One a year: the moving body of a robot's left elbow, which also carries the drive that rolls the forearm. Datum is the elbow axis and the housing's near face; x points backward, y up.

On the axis, from the near face: a cover and gear ring, 60 across and 13.5 deep together, on twelve M3 (54 circle); a gear cup 43 across, down to 35; a 30 x 42 x 7 bearing, ending at 66.5. A 4 x 16 stop pin stands 5 out of the far face at radius 30, 160 degrees from x over the top. It takes 39 N m.

The forearm unit bolts on 55 below the axis, centred 36.5 deep: spigot 56 x 3, four M3 on a 65 circle. Its 27 mm pulley reaches 21 above that joint. The unit's motor stands upright 54 behind, shaft down: 36 across, pilot 16, two M3 30 apart, with 3 mm of belt adjustment. Its lead needs an M4 clip point.

Two axes at right angles and a motor shelf rule out turning, so this is milled from a 6061 block, 66.5 thick. Round the elbow the outline is a 34 radius, which leaves 4 mm outside the 60 bore. The bearing's seat is 42.02, with a 39 bore behind it as a shoulder.

The body runs down to a flat foot at 55 and back to x = 75. A well 37 wide is cut 24 deep into the foot, so the pulley clears its roof by 3 mm and the belt runs inside the part. The well is open at the back. Its roof, 4 mm thick, is also the motor's ledge, with slots for pilot and screws that allow the 3 mm of travel.

The stop pin is pressed 11 deep into a 3.97 hole and takes 39 / 0.03 = 1.3 kN. The lead's clip gets an M4 thread in the far face, beside the well.

CAD program (CadQuery, mm):

```python
"""Left elbow housing. Carries the forearm's unit under its foot, and that unit's motor on a ledge behind; the belt runs in a well between them."""

import math
import cadquery as cq

AXES = {"elbow": (0, 140, 21)}
PITCH = {3: 0.5, 4: 0.7}
CLEAR = {3: 3.4}
LEAD_IN = 0.5
RING_PLAY = 0.02
BEARINGS = {"6806": (30, 42, 7)}
GEAR_17 = {"ring": 60, "ring_w": 6.5, "ring_pcd": 54, "ring_m": 3, "screws": 12, "teeth_d": 43.2, "cup": 21.5, "cover": 7, "bearing": "6806"}
SPIGOT = 3
CHEEK_GAP = 1.5
CUP_ROOM, LEAST_LIP = 1.5, 1.5  # under a cup, and the thinnest lip behind an output bearing
HINGE_UNIT = {"gear": GEAR_17, "length": 74.5, "flange_t": 7, "relief_r": 30, "reliefs": {"elbow": 90}}
STOP_PIN = 4
STOP_PIN_L = 16
STOP_REACH = 5
STOP_SEAT = STOP_PIN - 0.03  # reamed undersize: nothing but its press fit holds the pin
MOTOR_S = {"pilot": 16, "belt_pcd": 30, "m": 3, "screws": 2}


def polar(r, angle):
    return r * math.cos(math.radians(angle)), r * math.sin(math.radians(angle))


def circle_of(d, count, start=45):
    return [polar(d / 2, start + 360 * k / count) for k in range(count)]


BELT_SLIDE = 3
BELT_SPAN = 54
LEDGE_CLIP = (58, -41)
FORK_X = (HINGE_UNIT["length"] + CHEEK_GAP) / 2
HINGE_R = 34
FOREARM_UNIT_Z, FOREARM_SPIGOT, FOREARM_MOUNT, BELT_WELL, BELT_WELL_W, BELT_ROOF = 52, 56, circle_of(65, 4), 21, 37, 4
CENTRE = [(0, 0)]


def facing(origin, z, x):
    """A frame at origin, with its z and x along these directions."""
    return cq.Workplane(cq.Plane(origin=origin, xDir=x, normal=z))


def top(z):
    return cq.Workplane("XY", origin=(0, 0, z))


def holes(body, face, points, d, depth):
    return body.cut(face.pushPoints(points).circle(d / 2).extrude(-depth))


def tapped(body, face, points, m, depth):
    """Blind threads, with the core drilled three pitches further."""
    body = holes(body, face, points, m, depth)
    return holes(body, face, points, round(m - PITCH[m], 2), depth + 3 * PITCH[m])


def motor_seat(body, face, motor, depth):
    """Slots along x for a motor's pilot and screws: sliding it tightens the belt."""
    pilot, screw = motor["pilot"] + 0.2, CLEAR[motor["m"]]
    slots = (
        face.pushPoints(CENTRE).slot2D(BELT_SLIDE + pilot, pilot)
        .pushPoints(circle_of(motor["belt_pcd"], motor["screws"], 90)).slot2D(BELT_SLIDE + screw, screw)
        .extrude(-depth)
    )
    return body.cut(slots)


def slip_d(number):
    return BEARINGS[number][1] + RING_PLAY


def seat_z(gear):
    return -gear["cover"] - gear["ring_w"]


def cup_z(gear):
    return seat_z(gear) - gear["cup"]


def nose_z(unit):
    return unit["flange_t"] + 1 - unit["length"]


def ring_screws(gear):
    return circle_of(gear["ring_pcd"], gear["screws"], 180 / gear["screws"])


def gear_room(body, unit):
    """Bores a housing for its ring, cup and output bearing."""
    gear, nose = unit["gear"], nose_z(unit)
    ring, seat = gear["ring"], seat_z(gear)
    outside, width = slip_d(gear["bearing"]), BEARINGS[gear["bearing"]][2]
    room, lip = math.ceil(gear["teeth_d"] + 1.2), round(outside) - 3
    floor = max(cup_z(gear) - CUP_ROOM, nose + width + LEAST_LIP)
    corners = [(0, 0), (ring + 2 * LEAD_IN, 0), (ring, -LEAD_IN), (ring, seat), (room, seat), (room, floor), (lip, floor),
               (lip, nose + width), (outside, nose + width), (outside, nose + LEAD_IN), (outside + 2 * LEAD_IN, nose), (0, nose)]
    bore = cq.Workplane("XZ").polyline([(d / 2, z) for d, z in corners]).close().revolve(360, (0, 0), (0, 1))
    return tapped(body.cut(bore), top(seat), ring_screws(gear), gear["ring_m"], 2.5 * gear["ring_m"])


def stop_spot(unit, kind, way):
    """Where a stop pin stands in its housing; way is 1 if it runs anticlockwise over the flange as the axis turns forward."""
    low, high, _ = AXES[kind]
    return polar(unit["relief_r"], unit["reliefs"][kind] - way * (low + high) / 2)


def stop_holes(body, unit, kind, *ways):
    depth = STOP_PIN_L - STOP_REACH
    return holes(body, top(nose_z(unit) + depth), [stop_spot(unit, kind, way) for way in ways], STOP_SEAT, depth)


low, ledge, reach = FOREARM_UNIT_Z + SPIGOT, FOREARM_UNIT_Z - BELT_WELL - BELT_ROOF, BELT_SPAN + 21
foot_z = CHEEK_GAP - FORK_X
foot = facing((0, -low, foot_z), (0, -1, 0), (1, 0, 0))
motor_foot = facing((BELT_SPAN, -low, foot_z), (0, -1, 0), (1, 0, 0))
corner_x = math.sqrt(HINGE_R**2 - ledge**2)  # where the ledge meets the round

housing = (
    cq.Workplane("XY")
    .moveTo(-HINGE_R, 0)
    .lineTo(-HINGE_R, -low)
    .lineTo(reach, -low)
    .lineTo(reach, -ledge)
    .lineTo(corner_x, -ledge)
    .threePointArc((0, HINGE_R), (-HINGE_R, 0))
    .close()
    .extrude(nose_z(HINGE_UNIT))
    .edges("|Z")
    .edges(cq.selectors.NearestToPointSelector((corner_x, -ledge, nose_z(HINGE_UNIT) / 2)))
    .fillet(6.5)
)
housing = gear_room(housing, HINGE_UNIT)
housing = holes(housing, foot, CENTRE, FOREARM_SPIGOT, SPIGOT + 0.5)
housing = housing.cut(foot.pushPoints([(reach / 2, 0)]).slot2D(reach + BELT_WELL_W, BELT_WELL_W).extrude(-SPIGOT - BELT_WELL))
housing = motor_seat(housing, motor_foot, MOTOR_S, low - ledge)
housing = tapped(housing, foot, FOREARM_MOUNT, 3, 8)
housing = stop_holes(housing, HINGE_UNIT, "elbow", -1)
housing = tapped(housing, facing((*LEDGE_CLIP, nose_z(HINGE_UNIT)), (0, 0, -1), (1, 0, 0)), CENTRE, 4, 7)

result = housing
```
